Job: close the back and both sides of a lift column above its motor bay. Datum is the middle of the column's lower front edge; x right, y rearward, z up.

The column's outside is 54 wide. From y 38 to 50 its sides step in to 50 wide, and there they have M2.5 threads at y 44.5: on the right at z 86, 192, 298 and 404, on the left at 86 and 404. A cap on top, at z 409, has one more at x 0, z 404, facing the rear at y 85.9. Moving parts inside reach back to y 80.5, and the lift screw's fixed housing, which ends at z 122, to y 84.5; the outside may reach y 90. Another cover ends at z 78.8.

On the left an arm carrier comes out, y 48 to 58, and sweeps z 143 to 396. Outside the column it widens: from x -27.8 outward, carrier and arm reach back to y 71 and sweep z 141 to 399. The motor below must be able to breathe here. The cover takes wiping and splashes, no machine load. 60 pieces a year.

Sixty covers a year suit a laser blank with two bends. I use 2 mm 5052-H32, which bends without cracking at an inside radius of one thickness, and anodise it.

The U is 54 mm wide outside, so its legs lie on the stepped sides and finish flush with the column. Its back stands at y 88, which leaves 5.5 mm behind the moving parts and 1.5 mm behind the screw's housing. It runs from z 79 to 409.

The left leg has a notch from z 139 to 398, open toward the front and reaching y 58.7. The arm carrier clears it by 0.7 mm behind, 4 mm below and 2 mm above. Outside, the carrier passes the leg's face by 0.8 mm, of which a bend 1° too open would take 0.5 mm at the notch's edge. Since the notch is open, the cover goes on from the rear with the arm carrier in place.

Behind y 50 the lower edge is raised by 4 mm, which leaves a gap round the back for the motor's warm air. Seven countersunk M2.5 screws hold it. Their holes are drilled after bending, so they match the threads.

The model, in build123d:

```python
"""Upper cover."""

from build123d import *

RIGHT = (1, 0, 0)
LEFT = (-1, 0, 0)
REAR = (0, 1, 0)
CUT = Mode.SUBTRACT
CLEARANCE = {2.5: 2.9, 3: 3.4, 4: 4.5, 5: 5.5}
SUNK_HEAD = 2.24  # ISO 10642: head over thread
COVER = 2
SEAM = 0.2
COLUMN_W, COLUMN_D, COLUMN_H, COLUMN_SEAM, COLUMN_LIP = 54, 88, 409, 38, 50
COVER_SCREW_Y, COVER_SPLIT, COVER_VENT = 44.5, 79, 4
UPPER_SCREWS_Z = (86, 192, 298, 404)
UPPER_LEFT_Z, CAP_SCREW_Z = UPPER_SCREWS_Z[::3], UPPER_SCREWS_Z[-1]
TONGUE_Y = (48, 58)
Z_SLOT = (139, 398)
Z_SLOT_Y = (TONGUE_Y[0] - 0.7, TONGUE_Y[1] + 0.7)


def spots(way, level, points=((0, 0),)):
    """Places on the face at that level which looks along way; points give the other two coordinates, in the order x, y, z."""
    axis = [abs(v) for v in way].index(1)
    return [Plane((*p[:axis], level, *p[axis:]), x_dir=REAR if axis == 0 else RIGHT, z_dir=way).location for p in points]


def spot(way, level, u=0, v=0):
    return spots(way, level, [(u, v)])[0]


def span(u, v, radius=0, mode=Mode.ADD):
    """A rectangle of a sketch, between limits."""
    with Locations(((u[0] + u[1]) / 2, (v[0] + v[1]) / 2)):
        if radius:
            RectangleRounded(u[1] - u[0], v[1] - v[0], radius, mode=mode)
        else:
            Rectangle(u[1] - u[0], v[1] - v[0], mode=mode)


def hole(places, d, depth):
    with Locations(*places):
        Cylinder(d / 2, depth, align=(Align.CENTER, Align.CENTER, Align.MAX), mode=CUT)


def cone(places, d, depth):
    with Locations(*places):
        Cone(d / 2 - depth, d / 2, depth, align=(Align.CENTER, Align.CENTER, Align.MAX), mode=CUT)


def countersunk(places, size, depth):
    hole(places, CLEARANCE[size], depth)
    cone(places, SUNK_HEAD * size, (SUNK_HEAD * size - CLEARANCE[size]) / 2)


def folded(thickness, *points):
    """The section of folded sheet whose middle line has these corners."""
    with BuildSketch() as section:
        with BuildLine():
            FilletPolyline(*points, radius=1.5 * thickness)
        trace(line_width=thickness)
    return section.sketch


def cover_screws(x, right, left):
    """Places of the cover screws on the faces at plus and minus x."""
    return spots(RIGHT, x, [(COVER_SCREW_Y, z) for z in right]) + spots(LEFT, -x, [(COVER_SCREW_Y, z) for z in left])


def column_cover_section():
    x, y = (COLUMN_W - COVER) / 2, COLUMN_D - COVER / 2
    return folded(COVER, (-x, COLUMN_SEAM + SEAM), (-x, y), (x, y), (x, COLUMN_SEAM + SEAM))


half = COLUMN_W / 2
with BuildPart() as cover:
    extrude(Plane.XY.offset(COVER_SPLIT) * column_cover_section(), amount=COLUMN_H - COVER_SPLIT)
    with BuildSketch(Plane.YZ):  # the motor breathes through this gap
        span((COLUMN_LIP, COLUMN_D + 10), (COVER_SPLIT - 10, COVER_SPLIT + COVER_VENT), 3)
    extrude(amount=half, both=True, mode=CUT)
    with BuildSketch(Plane.YZ):  # slot for the arm's tongue
        span((0, Z_SLOT_Y[1]), Z_SLOT, 1)
    extrude(amount=-half, mode=CUT)
    countersunk(cover_screws(half, UPPER_SCREWS_Z, UPPER_LEFT_Z) + [spot(REAR, COLUMN_D, 0, CAP_SCREW_Z)], 2.5, COVER)

result = cover.part
```
